Design the pin on which a hand pump's lever swings through 66°.

Measured from the middle of the pin: two aluminium ears with 10 mm bores reach from 19.7 to 34 mm on each side. Between them the lever has two steel cheeks, each from 12.5 to 17.5 mm, also bored 10 mm, with loose washers filling the gap to the ears. The outer ends are accessible, and the pin must come out for service without a press.

At the pump's overload setting the lever pulls the pin upward with 6.5 kN, shared by both cheeks. The swing is slow, but there are tens of strokes to every job, with little oil and some grit. 400 a year.

Wear and bending decide this pin. Each cheek pulls with 3.25 kN. If the ears react at their middle, 26.9 mm out, the arm is 11.9 mm. The moment of 38.5 N·m on a 9.96 mm pin gives about 397 MPa, which is on the safe side because the ears really carry nearer their inner edges. Shear is only 42 MPa.

I use 16MnCr5, turned, case-hardened to 58 HRC and ground: a hard skin for the swing and a tough core for the bending. At 9.96 mm the pin slides into the 10 mm bores by hand.

Standard retaining rings hold it. Their grooves, 8 mm at the root, begin 34.2 mm from the middle, just outside the ears, so they weaken nothing that is loaded and leave 0.2 mm of play a side. The pin is 77 mm long, which leaves 3.2 mm beyond each groove. Chamfers of 0.6 mm lead it in.

CAD program (FreeCAD, mm):

```python
"""Pivot pin."""

import FreeCAD as App
import Part
from FreeCAD import Vector

BODY_W = 68
PIVOT_D = 10
PIVOT_L = 77

width, root, clip = BODY_W + 0.4, 8, 1
r = PIVOT_D / 2 - 0.02


def groove(root, start, end):
    base = Vector(0, 0, start)
    outer = Part.makeCylinder(PIVOT_D, end - start, base)
    return outer.cut(Part.makeCylinder(root, end - start, base))


pin = Part.makeCylinder(r, PIVOT_L, Vector(0, 0, -PIVOT_L / 2))
rims = [e for e in pin.Edges if isinstance(e.Curve, Part.Circle)]
pin = pin.makeChamfer(0.6, rims)

result = pin.cut(groove(root / 2, width / 2, width / 2 + clip + 0.05))
result = result.cut(groove(root / 2, -width / 2 - clip - 0.05, -width / 2))

Part.show(result)
```
